- Keeps hands off the hydraulic cylinder that turns with the coil spindle, at up to 13 rpm, behind a decoiler's column.
- Datum: the point where the spindle's axis meets the outer face of the column's rear cover.
- The cover is 2 mm mild steel sheet. It leans 16° from square to the axis, with its top toward the column.
- The cylinder's flange, 160 mm in diameter, lies 31 to 11 mm inside the datum. Its body, 126 mm in diameter, reaches 129 mm outside.
- A sheet disc closes the outer end; its inner face stands 132 mm outside the datum. The cylinder's fixed rotary union, 80 mm in diameter, stands out through an 86 mm hole in the disc, and a notch lets the union's hose nipples pass when the guard is fitted.
- The guard comes off together with the cover.
- It carries only knocks and a leaning hand, in an oily press shop.
- 60 a year.

The guard has to surround a round body and meet a sloping sheet. A length of thin-walled tube does both with one angled cut; a rolled sheet would add a seam.

I take 180 mm outside with a 2 mm wall. The 176 mm bore leaves 8 mm all round the 160 mm flange and 25 mm round the body. The wall matches the cover's thickness, so the two weld evenly.

The outer end is sawn square for the disc, 3 mm beyond the end of the cylinder's body. The foot is mitred at 16° to sit flat on the cover. On the axis the tube is 132 mm long; the slope makes it about 158 mm at the top and 106 mm at the bottom. It is welded to cover and disc, so all three lift off as one guard. S235 is enough, since nothing loads it but a hand.

CAD program (CadQuery, mm):

```python
"""Cylinder cowl. A tube under z = 0 that keeps hands from the rotating cylinder; its foot is cut to the slope of the cover

z = 0 is the outer end, against the disc, and y points up. The brief's datum, on the cover, lies on the axis at z = -132.
"""

from math import atan2, cos, degrees, radians, sin, tan
import cadquery as cq

SHEET = 2
SPINDLE_Z = 1310
COLUMN_T = 10
COLUMN_TOP = 1557
COLUMN_SLOPE = [(845, 1061), (706, COLUMN_TOP - COLUMN_T)]
CYLINDER_Y = 745
COWL_D = 180
COWL_END = 163


def polar(r, angle, about=(0, 0)):
    return about[0] + r * cos(radians(angle)), about[1] + r * sin(radians(angle))


def heading(a, b):
    return degrees(atan2(b[1] - a[1], b[0] - a[0]))


COWL_LEAN, COWL_Y = heading(*COLUMN_SLOPE) - 90, CYLINDER_Y + COWL_END
COVER_Y, COVER_Z = polar(SHEET, COWL_LEAN, COLUMN_SLOPE[0])  # a point on the cover, one sheet out from the slanted rear face
COWL_L = COWL_Y - COVER_Y + (SPINDLE_Z - COVER_Z) * tan(radians(COWL_LEAN))

rise = COWL_D * tan(radians(COWL_LEAN))
side = (
    cq.Workplane("YZ")
    .polyline([(-COWL_D, 0), (-COWL_D, rise - COWL_L), (COWL_D, -rise - COWL_L), (COWL_D, 0)])
    .close()
    .extrude(COWL_D, both=True)
)

result = (
    cq.Workplane("XY")
    .circle(COWL_D / 2)
    .circle(COWL_D / 2 - SHEET)
    .extrude(-COWL_L - rise)
    .intersect(side)
)
```
